Behind a drone's fuel cell sits the circuit board that runs its fans and valves, and the board's underside needs a tray against dew and loose wires. The board measures 112 x 58 x 1.6 mm. Its four 3.2 mm holes lie 50 mm to each side of the datum, 10 mm below and 20 mm above it, and the board's middle is 5 mm above the datum. Four hexagon spacers with M3 threads, 5.5 mm across flats, carry the tray at those same holes; a separate cover closes the board's other face and meets the tray at the level of that face. Solder joints stand up to 2.5 mm proud underneath. The only load is vibration; 50 a year.

This is a shallow tray, and four posts do most of its work. I print it in PA12 powder: it insulates, and 50 a year would not repay a mould.

The posts are 7 mm across and 5 mm high, with 3.4 mm holes in line with the spacers. One screw at each corner can thus clamp cover, board and tray in a solid column, and the thin floor carries nothing. Above the 1.3 mm floor this leaves 3.7 mm of room for the joints.

The walls are also 1.3 mm and end 6.6 mm up, level with the board's upper face, where the cover begins. Inside, the tray measures 113 x 59 mm, so the board drops in with 0.5 mm all round and the screws place it.

The part in CadQuery (millimetres):

```python
"""Controller case, drawn lying on its floor. The datum is the origin; on the drone the board stands upright, with +Y up."""

import cadquery as cq

CLEAR = {2.2: 2.5, 2.5: 2.9, 3: 3.4, 4: 4.5, 5: 5.5}
BOARD_T = 1.6
MOUNTS = [(x, y) for x in (-50, 50) for y in (-10, 20)]
CONTROLLER = (112, 58)
CONTROLLER_Y = 5
CASE_WALL = 1.3
CASE_POSTS = 5
CASE_H = CASE_POSTS + BOARD_T


def posts(d, z0, z1, places=((0, 0),)):
    return cq.Workplane("XY", origin=(0, 0, z0)).pushPoints(places).circle(d / 2).extrude(z1 - z0)


def slab(width, depth, radius, z0, z1, at=(0, 0)):
    return (
        cq.Workplane("XY", origin=(*at, z0))
        .rect(width, depth)
        .extrude(z1 - z0)
        .edges("|Z")
        .fillet(radius)
    )


def case_shell(height, z0, z1):
    """Walls round the board, hollow from z0 to z1."""
    width, depth = (size + 1 for size in CONTROLLER)
    outer = slab(width + 2 * CASE_WALL, depth + 2 * CASE_WALL, 2, 0, height, at=(0, CONTROLLER_Y))
    return outer.cut(slab(width, depth, 0.7, z0, z1, at=(0, CONTROLLER_Y)))


result = (
    case_shell(CASE_H, CASE_WALL, CASE_H)
    .union(posts(7, 0, CASE_POSTS, MOUNTS))
    .cut(posts(CLEAR[3], 0, CASE_POSTS, MOUNTS))
)
```
